- The back housing of a patient's screen on a robot. Datum: the middle of its back face, y up.
- Front frame: 8 mm thick, 260 mm high, 140 mm wide at top and bottom and 155 mm near the middle. It carries the display, flush with its back. Tapping screws of 2.9 x 13 mm enter it from behind at (±62, 110) and (±48, -112), 6 mm deep.
- Computer: 92 x 92 x 14 mm, centred at y = -53. It has M4 threads on a 75 mm square and two M3 threads 25 mm above and below its middle.
- Two tilt brackets bolt to the back through the same M4 threads.
- A 5 mm cable enters at the bottom.
- Heat: 14 W, without a fan.
- 30 a year; wiped daily and touched by patients.

Thirty a year doesn't justify an injection mould, so the shell is milled from ABS plate: the inside first, then the back with its 10 mm round edge. Inner corners keep a 4.5 mm radius for the cutter.

It is 28 mm deep. A ledge 22 mm from the back seats the frame, inside a 3 mm rim. The floor is 4 mm, with a nest 1 mm deep that places the computer, whose top then lies 5 mm under the display and leaves room for leads. The M4 screws pass through brackets and floor into the computer's threads, and two M3 screws hold it while the brackets are off.

The side walls are 7 mm thick. Bosses grow out of them at the four frame screws, whose heads sink 15 mm into the back, so short screws reach the frame. Four vents of 60 x 4 mm lie above the computer, where warm air collects. Four more such vents, upright through the floor beside the computer, let cool air in; without them it would have no way in below but the ring round the cable, 31 mm² against the upper vents' 946 mm². They are centred at x = ±52 and ±60 and y = -65, where they clear the brackets, which end at x = ±49. With the air inside 25 K warmer than the room, the 140 mm of height between the two sets draws about 0.19 litres a second through them, which carries off 6 W; the ring alone would let 0.3 W go. The outer faces of shell and frame, 0.1 m² at about 3.5 W/m²K, pass another 9 W, so the 14 W leave without a fan. The cable has an 8 mm hole.

The part in CadQuery (millimetres):

```python
"""Screen shell."""

import math
import cadquery as cq

CLEAR = {3: 3.4, 4: 4.5, 5: 5.5, 6: 6.6, 8: 9}  # ISO 273, medium
TAPPING_CLEAR = 3.2
SCREEN_H, SCREEN_W, SCREEN_BULGE, SCREEN_BULGE_Y, SCREEN_TOP_R, SCREEN_FOOT_R = 266, 146, 10, (-90, -10, 70), 14, 26
SHELL_H, SHELL_RIM, SHELL_ROUND = 28, 3, 10
SHELL_FLOOR, SHELL_LEDGE, SHELL_WALL, SHELL_BOSS = 4, 22, 7, 6
SCREEN_SCREWS = [(sx * x, y) for x, y in ((62, 110), (48, -112)) for sx in (-1, 1)]
SCREEN_SCREW_SEAT, SCREEN_PORT_D, SCREEN_PORT = 15, 8, (0, 11)
VESA, VESA_Y, COMPUTER, VENTS, VENT = 75, -53, (92, 92, 14), (4, 9, 75), (60, 4)  # VESA 75
INLET_X, INLET_Y = (-60, -52, 52, 60), -65  # upright vents beside the computer, clear of the tilt brackets
NEST_DEPTH, NEST_PLAY, COMPUTER_SCREW_Y = 1, 0.2, 25  # the computer lies in a nest, on two screws of its own


def outline(*corners):
    """A polygon sketch; each corner's third number is the radius it is rounded to."""
    points = [(x, y) for x, y, _ in corners]
    shape = cq.Sketch().polygon([*points, points[0]])
    for x, y, radius in corners:
        shape = shape.reset().vertices(cq.selectors.NearestToPointSelector((x, y, 0))).fillet(radius)
    return shape.reset()


def drilled(places, d, depth):
    """Cylinders that rise from the underside of the shell."""
    return cq.Workplane("XY").pushPoints(places).circle(d / 2).extrude(depth)


VESA_HOLES = [(sx * VESA / 2, VESA_Y + sy * VESA / 2) for sx in (-1, 1) for sy in (-1, 1)]
COMPUTER_HOLES = [(0, VESA_Y + sy * COMPUTER_SCREW_Y) for sy in (-1, 1)]


def screen_outline(inset=0):
    side, (low, middle, high) = SCREEN_W / 2, SCREEN_BULGE_Y
    half = [(side, -SCREEN_H / 2, SCREEN_FOOT_R), (side, low, 150), (side + SCREEN_BULGE, middle, 300), (side, high, 150), (side, SCREEN_H / 2, SCREEN_TOP_R)]
    shape = outline(*half, *[(-x, *rest) for x, *rest in half[::-1]])
    if inset:
        shape = cq.Sketch().face(shape.wires().val().offset2D(-inset)[0])
    return shape


def screen_room():
    room = (
        screen_outline(SHELL_WALL)
        .push(SCREEN_SCREWS)
        .circle(SHELL_BOSS, mode="s")
        .reset()
        .push([(x, y - 10) for x, y in SCREEN_SCREWS if y < 0])
        .rect(2 * SHELL_BOSS, 20, mode="s")
        .reset()
        .push([(math.copysign(abs(x) + 5, x), y) for x, y in SCREEN_SCREWS if y > 0])
        .rect(10, 2 * SHELL_BOSS, mode="s")
        .reset()
        .clean()
    )
    wire = room.wires().val().offset2D(-4.5)[0].offset2D(4.5)[0]  # corners that a cutter leaves
    return cq.Sketch().face(wire)


def computer_nest():
    return (
        cq.Workplane("XY", origin=(0, VESA_Y, SHELL_FLOOR - NEST_DEPTH))
        .box(COMPUTER[0] + 2 * NEST_PLAY, COMPUTER[1] + 2 * NEST_PLAY, SHELL_H, centered=(True, True, False))
        .edges("|Z")
        .fillet(5)
    )


def screen_vents():
    outlets = cq.Workplane("XY", origin=(0, VENTS[2], 0)).rarray(1, VENTS[1], 1, VENTS[0]).slot2D(*VENT).extrude(SHELL_H)
    inlets = cq.Workplane("XY").pushPoints([(x, INLET_Y) for x in INLET_X]).slot2D(*VENT, 90).extrude(SHELL_H)  # let cool air in
    return outlets.union(inlets)


shell = cq.Workplane("XY").placeSketch(screen_outline()).extrude(SHELL_H).faces("<Z").edges().fillet(SHELL_ROUND)
for shape, floor in ((screen_outline(SHELL_RIM), SHELL_LEDGE), (screen_room(), SHELL_FLOOR)):
    shell = shell.cut(cq.Workplane("XY", origin=(0, 0, floor)).placeSketch(shape).extrude(SHELL_H))

port = (
    cq.Workplane("XZ", origin=(SCREEN_PORT[0], -SCREEN_H / 2, SCREEN_PORT[1]))
    .circle(SCREEN_PORT_D / 2)
    .extrude(-(SHELL_WALL + 2))
)
shell = (
    shell.cut(computer_nest())
    .cut(screen_vents())
    .cut(drilled(SCREEN_SCREWS, 6.5, SCREEN_SCREW_SEAT))
    .cut(drilled(SCREEN_SCREWS, TAPPING_CLEAR, SHELL_LEDGE))
    .cut(drilled(VESA_HOLES, CLEAR[4], SHELL_FLOOR))
    .cut(drilled(COMPUTER_HOLES, CLEAR[3], SHELL_FLOOR))
    .cut(port)
)

result = shell
```
